- Tension member of a 36-spoke tricycle front wheel; this one runs on the outside of the hub flange.
- Datum: the centre of its hole on the flange's inner face.
- Flange: 2.5 mm steel, 2.6 mm hole. Its rim lies 10 mm from the hole along the spoke's run.
- Wheel rim: the nipple seat lies 185 mm away in side view, and 29 mm from the datum toward the wheel's middle plane.
- Nipple: standard 14 gauge (2 mm), 12 mm long.
- Load: about 900 N of tension, which drops and recovers at every turn of the wheel.
- Wet roads, salt in winter.
- 18 in each wheel, 27,000 a year.

A spoke dies of fatigue at its elbow, so the shape is about keeping the elbow still. The wire is 2 mm stainless 304: 900/3.14 = 286 MPa in the plain wire, which hard-drawn wire carries, and salt doesn't matter much.

A 4 mm head is upset on one end and sits on the flange's inner face. The wire passes through, then turns square with a 2 mm bend that leaves only 0.3 mm to the outer face, so it can't rock there.

From there the rim lies well inward. A straight run would press on the flange's edge and bend the elbow at every turn. So the wire follows the flange for 12 mm, just past the edge, and takes a second bend of about 11 degrees toward the rim. It ends 2 mm past the nipple seat, with a rolled thread, which cuts no grain.

The model, in CadQuery:

```python
"""Front outer spoke."""

from math import atan2, cos, hypot, radians, sin, tan
import cadquery as cq

RIM_IN = 195
RIM_BED = 2
SPOKES, CROSS, SPOKE_D, ELBOW_R, SPOKE_HEAD, SPOKE_PAST = 36, 3, 2, 2, (4, 1.5), 2
ELBOW_PLAY, SPOKE_KNEE = 0.3, 12  # the elbow hugs the flange, and an outer spoke turns toward the rim at the flange's edge
FLANGE_T = 2.5
FLANGE_CIRCLE, FLANGE_INNER = 48, 29  # spoke circle, inner face from the rim's middle

LACE = 720 * CROSS / SPOKES


def spoke_path(circle, inner):
    """From under the head, through the flange and on to the rim's bed. An outer spoke leaves on the flange's outside."""
    reach = hypot(
        RIM_IN + RIM_BED / 2 - circle / 2 * cos(radians(LACE)),
        circle / 2 * sin(radians(LACE)),
    )
    elbow = FLANGE_T + ELBOW_PLAY + SPOKE_D / 2
    slope = atan2(elbow + inner, reach - SPOKE_KNEE)
    knee = ELBOW_R * tan(slope / 2)  # from the knee's corner to the ends of its arc
    return (
        cq.Workplane("XZ")
        .moveTo(0, 0)
        .lineTo(0, elbow - ELBOW_R)
        .tangentArcPoint((ELBOW_R, elbow), relative=False)
        .lineTo(SPOKE_KNEE - knee, elbow)
        .tangentArcPoint(
            (SPOKE_KNEE + knee * cos(slope), elbow - knee * sin(slope)), relative=False
        )
        .lineTo(reach + SPOKE_PAST * cos(slope), -inner - SPOKE_PAST * sin(slope))
    )


head = cq.Workplane("XY").circle(SPOKE_HEAD[0] / 2).extrude(-SPOKE_HEAD[1])

result = (
    cq.Workplane("XY")
    .circle(SPOKE_D / 2)
    .sweep(spoke_path(FLANGE_CIRCLE, FLANGE_INNER))
    .union(head)
)
```
